Please design the mount for the motor that drives a cleaning head along a fixed rack. Measure heights from the two bosses it stands on, and depth from the motor's face toward the rack.

The bosses are 32 mm apart along the rack, at depth 14, and take 2.9 mm screws. The gearmotor is 25 mm across, with a 7 mm boss 2.5 mm long and two M3 holes 17 mm apart. Its axis must lie 20.4 mm up, midway between the bosses and square to the rack. The pinion's 10 mm hub starts at depth 3 and its teeth at depth 8.5; they mesh upward with the rack, at a pitch line 30.5 mm up. The rack and its rail begin at depth 8, and a cover's wall lies 1 mm behind the motor's face.

The peak push is 80 N along the rack, either way. The mesh must come right without any setting at assembly. 4,000 a year, in heat and dust.

Only 8 mm lies between the motor's face and the rack, and only 3 mm between that face and the pinion's hub, so a thin upright plate suits. I use 2 mm 5052 sheet, cut by laser and bent once into an L.

The leg is 42 mm wide and 30 mm high and lies along the rack, so the push runs along it, the way it is stiff. The teeth meet 11 mm in front of it, so the push also twists it with 80 × 0.011 = 0.9 N m. That is about 3 × 900 / (42 × 2²) = 16 MPa, which 5052 bears easily. At the pitch line 80 N gives 80 × 0.0305 = 2.4 N m, or 76 N of pull on one foot screw and as much push on the other boss.

Bending scatters too much for a gear mesh. The motor's pilot is therefore reamed to 7.02 mm after the bend, in a jig that locates on the foot. The 7 mm boss sits in it and fixes the axis's place, while the M3 screws only clamp, in 3.4 mm holes. The leg's face sets the axis level, so the bend is held to 90 ± 0.5°. At the far end of the teeth, 15 mm out, that is 0.13 mm of height, within the 0.37 mm between tips and roots. Sideways, the foot's 3.4 mm holes let it turn on its 2.9 mm screws by 0.5 / 32, or 0.9°. Over the 7.5 mm of width that pinion and rack share, that is 0.12 mm, within their 0.3 mm of backlash. The foot runs 20 mm toward the rack, under the pinion.

The model, in FreeCAD:

```python
"""Motor bracket. The motor's boss sits in a reamed pilot, which sets the pinion's mesh; the two screws only clamp.
Z is up and Y runs toward the rack: the bosses' tops lie at Z = 58, the motor's face at Y = 55 and the motor's axis at X = 158."""

import math
import FreeCAD as App
import Part
from FreeCAD import Vector

CLEAR_D = 3.4
LEDGE_Z = 93
SLIDE_MODULE = 1.5
SLIDE_TEETH = 13
SLIDE_SHIFT = 0.25
RACK_H = 6
RACK_Z = LEDGE_Z - RACK_H + SLIDE_MODULE
SLIDE_X, SLIDE_Z = 158, RACK_Z - SLIDE_MODULE * (SLIDE_TEETH / 2 + SLIDE_SHIFT)
SLIDE_HOLES = 17
SLIDE_BOSS_D = 7
BRACKET_Y, BRACKET_T, BRACKET_R, BRACKET_W, BRACKET_Z, BRACKET_TOP, BRACKET_TOE = 55, 2, 2, 42, 58, 88, 75
BRACKET_SCREW_Y = 69
BRACKET_CORNER = 3
BRACKET_PILOT_D = SLIDE_BOSS_D + 0.02  # reamed for the boss of a 25GA gearmotor
BRACKET_SCREWS = [(SLIDE_X + side * 16, BRACKET_SCREW_Y) for side in (-1, 1)]
SIDES = (1, -1)

BRACKET_HOLES = [(side * SLIDE_HOLES / 2, CLEAR_D) for side in SIDES]

foot, back = BRACKET_Z + BRACKET_T, BRACKET_Y + BRACKET_T
left = SLIDE_X - BRACKET_W / 2
bend_y, bend_z = back + BRACKET_R, foot + BRACKET_R  # the centre of both bend radii


def point(y, z):
    return Vector(left, y, z)


def bend(r):
    """A quarter arc about the bend's centre, from the upright leg to the foot."""
    reach = r * math.cos(math.radians(45))
    return Part.Arc(point(bend_y - r, bend_z), point(bend_y - reach, bend_z - reach), point(bend_y, bend_z - r)).toShape()


outer = [point(bend_y, BRACKET_Z), point(BRACKET_TOE, BRACKET_Z), point(BRACKET_TOE, foot), point(bend_y, foot)]
upper = [point(back, bend_z), point(back, BRACKET_TOP), point(BRACKET_Y, BRACKET_TOP), point(BRACKET_Y, bend_z)]
section = Part.Wire([bend(BRACKET_R + BRACKET_T), *Part.makePolygon(outer).Edges, bend(BRACKET_R), *Part.makePolygon(upper).Edges])

bracket = Part.Face(section).extrude(Vector(BRACKET_W, 0, 0))
corners = [e for e in bracket.Edges
           if e.BoundBox.ZMin > BRACKET_TOP - 0.01 and e.BoundBox.XLength < 0.01]
bracket = bracket.makeFillet(BRACKET_CORNER, corners)
bores = [Part.makeCylinder(d / 2, BRACKET_T, Vector(SLIDE_X + x, BRACKET_Y, SLIDE_Z), Vector(0, 1, 0))
         for x, d in [(0, BRACKET_PILOT_D), *BRACKET_HOLES]]
bores += [Part.makeCylinder(CLEAR_D / 2, BRACKET_T, Vector(x, y, BRACKET_Z)) for x, y in BRACKET_SCREWS]

result = bracket.cut(bores)
Part.show(result)
```
